Between the two caster plates of a server cabinet, the bottom has to be closed by a removable panel. The side members' inner walls are 510 mm apart, and their ledges reach 21 mm inward from there. The panel is screwed up against the ledges from below, into M6 nuts 246 either side of the centreline and 150 in front of and behind the middle. The caster plates begin 190 in front of and behind the middle. Loose kit of 10 kg may be laid anywhere on the panel, which has to stay smooth on top. At least 50 mm is free beneath it down to the floor of the room. The bolted frame may be slightly out of square. It is used indoors; 3,000 are needed a year.

The panel spans 492 mm between screw lines and has two free edges. A flat 1.2 sheet, 378 wide, would sag about 22 mm under 100 N in the middle. I therefore fold a 20 mm flange down along each free edge and keep the top smooth. If one flange and half the sheet take the whole load, the bending moment of 100 × 492 / 4 = 12,300 N·mm gives about 83 MPa and 0.4 mm of sag at the flange. Kit in the middle also dishes the sheet between the flanges: taken as a 492 × 378 plate held all round, it sags about 6 mm, with about 120 MPa under a load 50 mm across. That is the least to expect, for the ledges lie above the sheet and don't bear it: each side hangs on two screws 300 mm apart. Kit laid beside a ledge, midway between its screws, is carried by a strip of sheet some 150 mm wide. There 100 × 300 / 4 = 7,500 N·mm gives about 210 MPa and 12 mm of sag. The sag stays above the flanges' lower edges, but DC01 is only sure to stand 140 MPa, so the 1.2 sheet as drawn can stay bent and misses the need. It must become 2 mm thick, which brings the strip down to 75 MPa and 3 mm.

The sheet is punched, folded twice and powder coated. It measures 508 × 378, which leaves 1 mm at each side member and at each caster plate. Four 7.5 holes for the M6 screws take up the frame's scatter. The flanges use 20 of the 50 mm beneath.

The part in CadQuery (millimetres):

```python
"""Floor panel, drawn upside down: its smooth top is on z = 0 and the flanges point up."""

import cadquery as cq

WIDTH = 600
MEMBER_W = 45
COVER_T = 1.2
COVER_PLAY, COVER_HOLE = 1, 7.5  # a side, and round an M6 screw: room for the bolted frame's scatter
COVER_W = WIDTH - 2 * (MEMBER_W + COVER_PLAY)
FLOOR_L = 380
FLOOR_W = FLOOR_L - 2 * COVER_PLAY
LEDGE_X = 246
FLOOR_SCREW_Y = 150
PLATE_FLANGE = 20


def channel(width, legs, t, r, length):
    """Sheet of thickness t along X, its legs up, bent to the inside radius r."""
    inside = (
        cq.Workplane("XY", origin=(0, 0, t))
        .box(length, width - 2 * t, legs, centered=(True, True, False))
        .edges("|X and <Z")
        .fillet(r)
    )
    return (
        cq.Workplane("XY")
        .box(length, width, legs, centered=(True, True, False))
        .edges("|X and <Z")
        .fillet(r + t)
        .cut(inside)
    )


floor = channel(FLOOR_W, PLATE_FLANGE, COVER_T, COVER_T, COVER_W)
holes = (
    cq.Workplane("XY")
    .rarray(2 * LEDGE_X, 2 * FLOOR_SCREW_Y, 2, 2)
    .circle(COVER_HOLE / 2)
    .extrude(COVER_T, both=True)
)

result = floor.cut(holes)
```
